Journal and driving end for the tubular main shaft of a hand-closed switch. Distances run outward from the tube's end face.

- Tube: 24 mm bore, with an 8 mm cross hole 19.5 mm inside the end.
- Plastic bush: 25.2 mm bore, from 0.5 to 14.5 mm, with a 44 mm flange on its outer face.
- Two crank cheeks, each 5 mm thick, at 21 to 26 mm and 38 to 43 mm, with a 12 mm spacer ring of 25.2 mm bore between them. Their holes are 19.15 mm square with corners on a 25.2 mm circle. The flats stand at 45° to the tube's cross hole.
- An M8 bolt and a 24 mm washer hold the cheeks at 43 mm.
- Torque up to 310 N·m, swinging through 54°. No slip is allowed between cranks and tube.
- Dusty room, greased at service.
- One per switch, 2,000 a year.

All the torque that closes the switch passes through this piece, so it is turned from 42CrMo4, quenched and tempered, and zinc plated.

Inside the tube is a 23.7 mm spigot, 40 mm long. An 8 mm cross hole takes the driving pin, so the spigot can be an easy fit. The journal is 24.94 mm in diameter and 14.5 mm long, which leaves 0.5 mm between the bush and the collar. That collar, 35 × 6 mm, runs against the bush on one side and seats the first cheek on the other.

The end is milled to a 19 mm square with its corners left at 25 mm, so the spacer ring centres on them. At the root of the square the shear is 310,000 / (0.208 × 19³) = 217 MPa. Normalised C45 of this thickness yields at 305 MPa in tension, which is about 0.577 × 305 = 176 MPa in shear, so a stub of that steel would be overloaded by 23%. Quenched and tempered 42CrMo4 yields at 750 MPa, or 433 MPa in shear, twice the stress here. It must be baked after zinc plating, against hydrogen embrittlement, and the stub still has to be tested.

The square is 21.5 mm long under a 22 mm stack. The washer therefore presses on the cheeks and not on the stub. The M8 thread is 17 mm deep.

The model, in CadQuery:

```python
"""Drive stub, of 42CrMo4, quenched and tempered; zinc plated and baked.

z = 0 is the spigot's inner end, 39.5 mm inside the tube's end face, and z runs outward.
STUB_Y and STUB_PIN_Y are measured from the middle of the tube.
"""

from math import cos, radians, sin
import cadquery as cq

PLAY, RUN, EDGE = 0.3, 0.06, 0.5  # play in cut holes, play of journals, chamfer of turned ends
PLATE = 5
TUBE_BORE = 24
SHAFT_D = 25
STUB_PIN_Y = 279
DROOP = 25
CRANK_ANGLE = 70
ROLLER_W = 12
BIG_SQUARE = 19

STUB_Y = 259
END_TAP = {"tap": 8, "depth": 17}
IDLE_STUB = [(TUBE_BORE - PLAY, 40), (SHAFT_D - RUN, 14.5), (35, 6)]
DRIVE_STUB = [*IDLE_STUB, (SHAFT_D, ROLLER_W + 2 * PLATE - 0.5)]


def length(steps):
    return sum(step[1] for step in steps)


# Stepped shaft, with a chamfer at each end
piece = cq.Workplane("XY")
z = 0
for d, step_length in DRIVE_STUB:
    piece = piece.union(cq.Workplane("XY", origin=(0, 0, z)).circle(d / 2).extrude(step_length))
    z += step_length
piece = piece.faces("<Z or >Z").edges().chamfer(EDGE)

# Square end
flats = (
    cq.Workplane("XY", origin=(0, 0, length(IDLE_STUB)))
    .circle(SHAFT_D)
    .rect(BIG_SQUARE, BIG_SQUARE)
    .extrude(length(DRIVE_STUB) - length(IDLE_STUB))
)
piece = piece.cut(flats)

# Cross hole for the pin
angle = radians(DROOP + 90 - CRANK_ANGLE)
pin_plane = cq.Plane(
    origin=(0, 0, STUB_PIN_Y - STUB_Y),
    xDir=(0, 0, 1),
    normal=(cos(angle), sin(angle), 0),
)
stub_hole = cq.Workplane(pin_plane).circle(8 / 2).extrude(SHAFT_D / 2, both=True)
piece = piece.cut(stub_hole)

# Tapped hole in the end
end_hole = (
    cq.Workplane("XY", origin=(0, 0, length(DRIVE_STUB)))
    .circle(END_TAP["tap"] / 2)
    .extrude(-END_TAP["depth"])
)
result = piece.cut(end_hole)
```
